- Inside a sealed electronics bay: holds the battery down and carries the circuit board above it.
- Datum: centre of the bay's floor, z up. The bay is about 197 x 47 mm at the floor.
- Battery: 134 x 37 x 19 mm, 200 g, on the floor, with a soft foam pad, 120 x 20 x 3 mm, on top.
- Two posts at x = ±80, tops at z = 11, take 2.9 mm screws.
- Board: 184 x 44 mm, underside at z = 33.5, four 2.9 mm screws at x = ±66, y = ±16.
- A drying sachet, 45 x 24 x 5 mm, needs a place between battery and board.
- Battery wires pass upward beyond x = 86.
- Load: ten times the battery's weight, 20 N upward, when the craft is knocked or overturned.
- Dry and shaded. 20,000 a year.

One bridge can do both jobs and save a bracket. It is a 2 mm strip, 42 mm wide, that stands on the two posts, steps up outside the battery and runs across it at z = 21.1. That squeezes the foam from 3 to 2.1 mm, so the pack can't rattle and its tolerance is taken up.

ABS is stiff enough, and nothing here asks for resistance to sun or water. The strip is held at its screws, 160 mm apart, and the pad presses on the middle 120 mm, so 20 N bends it with 20 × (160 / 4 − 120 / 8) = 500 N mm. The flat section alone (42 × 2² / 6 = 28 mm³) would see 18 MPa, less than half of ABS's yield stress of about 40 MPa. Two ribs, 5 mm high, lower that and tie the board's bosses together.

The bosses stand 10.4 mm above the strip, so the sachet fits under the board, between the ribs. The ends stop at x = 86 and leave the wires their way. Small webs stiffen the legs. All faces draw up or down, so the tool needs no slides.

The model, in CadQuery:

```python
"""Battery carrier, in the craft's coordinates: the centre of the bay's floor lies at (0, 201, 62.5), z is up and +x is port."""

from math import radians, tan
import cadquery as cq

WALL, THIN, DRAFT = 2.5, 2.0, 1.0
PILOT, CLEAR, BOSS = 2.3, 3.3, 6.5  # for 2.9 mm thread-forming screws
BAY_Y = 201
BAY_FLOOR = 60
BATTERY = (134, 37, 19)
PAD_THICK = 3
PAD_SQUEEZE = 0.9
CARRIER_X, CARRIER_FOOT = 80, BAY_FLOOR + WALL + 11
CARRIER_Z = BAY_FLOOR + WALL + BATTERY[2] + PAD_THICK - PAD_SQUEEZE
BOARD, BOARD_HOLES, BOARD_Z = (184, 44, 1.6), (66, 16), 96


def lean(height, draft=DRAFT):
    return abs(height) * tan(radians(draft))


def drafted(length, width, z0, z1, at):
    """A rectangular rib from z0 to z1, narrowing by the draft."""
    slim = 2 * lean(z1 - z0)
    return (
        cq.Workplane("XY", origin=(*at, z0))
        .rect(length, width)
        .workplane(offset=z1 - z0)
        .rect(length - slim, width - slim)
        .loft(ruled=True)
    )


def board_screws(z):
    """A workplane at height z with the board's four screw places."""
    return cq.Workplane("XY", origin=(0, BAY_Y, z)).rarray(2 * BOARD_HOLES[0], 2 * BOARD_HOLES[1], 2, 2)


def carrier_profile(lift):
    leg, end = BATTERY[0] / 2 + 4, CARRIER_X + 6
    half = [(end, CARRIER_FOOT + lift), (leg + 0.6 + lift, CARRIER_FOOT + lift), (leg + lift, CARRIER_Z + lift)]
    return half + [(-x, z) for x, z in half[::-1]]


def bends(*heights):
    """Picks the edges of the bends at these heights, leaving out the ends of the feet."""
    return lambda e: abs(e.Center().x) < CARRIER_X and any(abs(e.Center().z - z) < 0.01 for z in heights)


half = BOARD[1] / 2 - 1
carrier = (
    cq.Workplane("XZ", origin=(0, BAY_Y, 0))
    .polyline(carrier_profile(0) + carrier_profile(THIN)[::-1])
    .close()
    .extrude(half, both=True)
)
carrier = carrier.edges("|Y").filter(bends(CARRIER_FOOT, CARRIER_Z + THIN)).fillet(1 + THIN)
carrier = carrier.edges("|Y").filter(bends(CARRIER_FOOT + THIN, CARRIER_Z)).fillet(1)

# bosses under the board
root = CARRIER_Z + 1
boss = cq.Solid.makeCone(BOSS / 2 + lean(BOARD_Z - root), BOSS / 2, BOARD_Z - root)
carrier = carrier.union(board_screws(root).eachpoint(lambda loc: boss.moved(loc)))

# ribs between the bosses, and one inside each leg
for y in (BAY_Y - BOARD_HOLES[1], BAY_Y + BOARD_HOLES[1]):
    carrier = carrier.union(drafted(2 * (BOARD_HOLES[0] - 2), 1.4, root, CARRIER_Z + 7, (0, y)))
gusset = drafted(4.2, 1.6, root, CARRIER_FOOT, (BATTERY[0] / 2 + 2.5, BAY_Y))
carrier = carrier.union(gusset).union(gusset.mirror("YZ"))

# pilot holes with their lead-ins
r, depth = PILOT / 2, 9.5
pilot = (
    cq.Workplane("XZ")
    .polyline([(0, 1), (r + 0.4, 1), (r + 0.4, 0), (r + 0.05, -0.6), (r + 0.05 - lean(depth, 0.6), -depth), (0, -depth)])
    .close()
    .revolve(360, (0, 0, 0), (0, 1, 0))
    .val()
)
carrier = carrier.cut(board_screws(BOARD_Z).eachpoint(lambda loc: pilot.moved(loc)))

# screw holes in the feet
carrier = carrier.cut(
    cq.Workplane("XY", origin=(0, BAY_Y, CARRIER_FOOT - 1))
    .pushPoints([(CARRIER_X, 0), (-CARRIER_X, 0)])
    .circle(CLEAR / 2)
    .extrude(4)
)

result = carrier
```
